The owner switches a pet ball on with a push button on its inner housing. Design the cap between finger and switch. Depths are measured inward from the housing's outer face.

1. The hole in the housing is 9.4 mm across, through a wall of 1.5 mm.
2. The switch's plunger is 3.5 mm thick, centred on the hole, with its end at depth 1.0. It moves 0.25 mm.
3. A rib 1 mm wide stands inside the wall, down to depth 3.4; its inner end is 5.2 mm from the button's centre. It can stop the cap turning.
4. The cap goes in from inside, before the switch, and must not fall out.
5. Parts may be 0.3 mm out of place, and the switch must still not be held down.
6. A thumb may press with 40 N. The button must be recognisable by touch.
7. 200,000 a year.

A moulded ABS cap with a flange answers most of the list: the body, 9 mm across, has 0.2 mm of play in the hole, and a 12 mm flange behind the wall keeps it in.

The heights follow from the plunger. The cap is hollow from below, 1.9 mm deep, and rests on the plunger with its top 0.3 mm proud of the housing. After the full 0.25 mm stroke it is still just proud. At rest the flange lies 0.4 mm short of the wall. This free travel is more than the 0.3 mm that parts may be out, so the housing can't press the cap onto the switch.

The roof over the plunger is 1.3 mm thick and the side wall about 1.2, even enough to mould without sinks. A slot 1.4 mm wide in the flange straddles the rib and keeps the marking upright. That marking, a ring with a stroke, is sunk 0.2 mm for the finger to find.

CAD program (CadQuery, mm):

```python
"""Button cap."""

import math
import cadquery as cq

DRAFT = 1
PLAY, LEAD_IN = 0.2, 0.5  # running play of moulded seats, and their chamfers
BOX_DEPTH = 14
WALL = 1.5
FIT = 0.1
BOARD_Z, BOARD_THICK = 2.5, 1
BOARD_FACE = BOARD_Z + BOARD_THICK
SWITCH_HEIGHT = 9.5
CAP_D, CAP_FLANGE_D, CAP_FLANGE, CAP_WALL, CAP_PROUD, CAP_KEY = 9, 12, 1, 1.2, 0.3, 1
CAP_PLAY = 0.4  # free travel, so that no tolerance holds the switch down
CAP_Z = BOX_DEPTH - WALL - CAP_PLAY - CAP_FLANGE


def tan(degrees):
    return math.tan(math.radians(degrees))


def make_button_cap():
    """Stands on its flange; the switch's plunger reaches into it."""
    height = CAP_FLANGE + CAP_PLAY + WALL + CAP_PROUD
    bore_r = CAP_D / 2 - CAP_WALL
    bore_depth = SWITCH_HEIGHT + BOARD_FACE - CAP_Z
    cap = (
        cq.Workplane("XZ")
        .polyline([
            (bore_r, 0),
            (CAP_FLANGE_D / 2, 0),
            (CAP_FLANGE_D / 2, CAP_FLANGE),
            (CAP_D / 2, CAP_FLANGE),
            (CAP_D / 2 - (height - CAP_FLANGE) * tan(DRAFT), height),
            (0, height),
            (0, bore_depth),
            (bore_r - FIT, bore_depth),
        ])
        .close()
        .revolve(360, (0, 0), (0, 1))
        .faces(">Z").edges().chamfer(LEAD_IN * 0.6)
    )
    key = cq.Workplane("XY", origin=(0, -CAP_FLANGE_D / 2, 0)).box(
        CAP_KEY + 2 * PLAY, 2 * CAP_KEY, CAP_FLANGE, centered=(True, True, False)
    )

    # the sunk ring and stroke that a finger finds
    floor = cq.Workplane("XY", origin=(0, 0, height - 0.2))
    ring = (
        floor.circle(2.6).circle(2).extrude(0.2)
        .cut(floor.box(2.2, 3, 0.2, centered=(True, False, False), combine=False))
    )
    stroke = floor.box(0.6, 3, 0.2, centered=(True, False, False), combine=False)

    return cap.cut(key).cut(ring).cut(stroke)


result = make_button_cap()
```
